A microscope's tilting post is clamped by a lever, and this loose part passes the lever's pull to the post's tongue. Taking the tilt axis as datum, the tongue's lining ring, 21 outside and 14 inside, lies 4 mm off the middle plane; an M8 × 25 stud runs along the axis into 8 mm of thread that starts 4 mm beyond that plane, and its 12 mm shoulder bears on this part with 2,500 N. A 5 mm dowel, parallel to the axis and 21 behind it, keeps the part from turning under 5 N m; the carrier's heel beside the dowel lies 3.5 off the middle plane and ends in a step 25.5 back, and a fixed socket 25 across, centred on the middle plane, surrounds everything from 16 back; 1,000 a year.

The part must slide freely, so that tolerances and lining wear don't take any of the lever's pull. It has two clearance holes and no fixing: 8.2 for the stud and 5.03 for the dowel. At 21 mm, 5 N m loads the dowel with about 240 N.

It is cut from a 24 mm round of free-cutting steel, turned, then milled flat at 4 off the middle plane and blackened. The flat is 22.6 wide and covers the whole 21 mm lining. It also clears the heel by 0.5, so it presses on the lining only.

A spot face 14 across gives the lever's shoulder a level seat at 9.5. The stud then reaches right through its 8 mm of thread, and 5.5 mm of steel remains under the shoulder.

The tail runs 25 back, 0.5 short of the step. Its last 9 mm lie inside the socket, which keeps the jaw on its dowel even when the lever is out.

CAD program (build123d, mm):

```python
"""Jaw. The origin is where the tilt axis meets the middle plane; the axis is y, with the lever on +y, and the tail points up z."""

from build123d import *

FORK_D = 24
FORK_NOSE = 14
FORK_EDGE = 1.5
SLOT_W = 8
JAW_BACK = 25
DOWEL_D = 5
DOWEL_AT = 21
DOWEL_PLAY = 0.03
SPOT_D, SPOT_AT, TILT_HOLE = 14, 9.5, 8.2
UP = (Align.CENTER, Align.CENTER, Align.MIN)


def rims(part, z, d=None):
    """The edges that lie at height z; with d, only the circles of that diameter."""
    level = [e for e in part.edges() if abs(e.bounding_box().min.Z - z) < 1e-3 and abs(e.bounding_box().max.Z - z) < 1e-3]
    return [e for e in level if d is None or e.geom_type == GeomType.CIRCLE and abs(2 * e.radius - d) < 1e-3]


def fork_head(back):
    """The round that the jaw is cut from."""
    with BuildPart() as p:
        with Locations((0, 0, -FORK_NOSE)):
            Cylinder(FORK_D / 2, FORK_NOSE + back, align=UP)
        chamfer(rims(p, -FORK_NOSE), FORK_EDGE)
    return p.part


with BuildPart() as p:
    add(fork_head(JAW_BACK))
    split(bisect_by=Plane.ZX.offset(SLOT_W / 2))
    with Locations(Rot(X=-90)):
        Hole(TILT_HOLE / 2)
    with Locations(Pos(0, SPOT_AT) * Rot(X=-90)):
        Cylinder(SPOT_D / 2, FORK_D, align=UP, mode=Mode.SUBTRACT)
    with Locations(Pos(0, 0, DOWEL_AT) * Rot(X=-90)):
        Hole((DOWEL_D + DOWEL_PLAY) / 2)

result = p.part
```
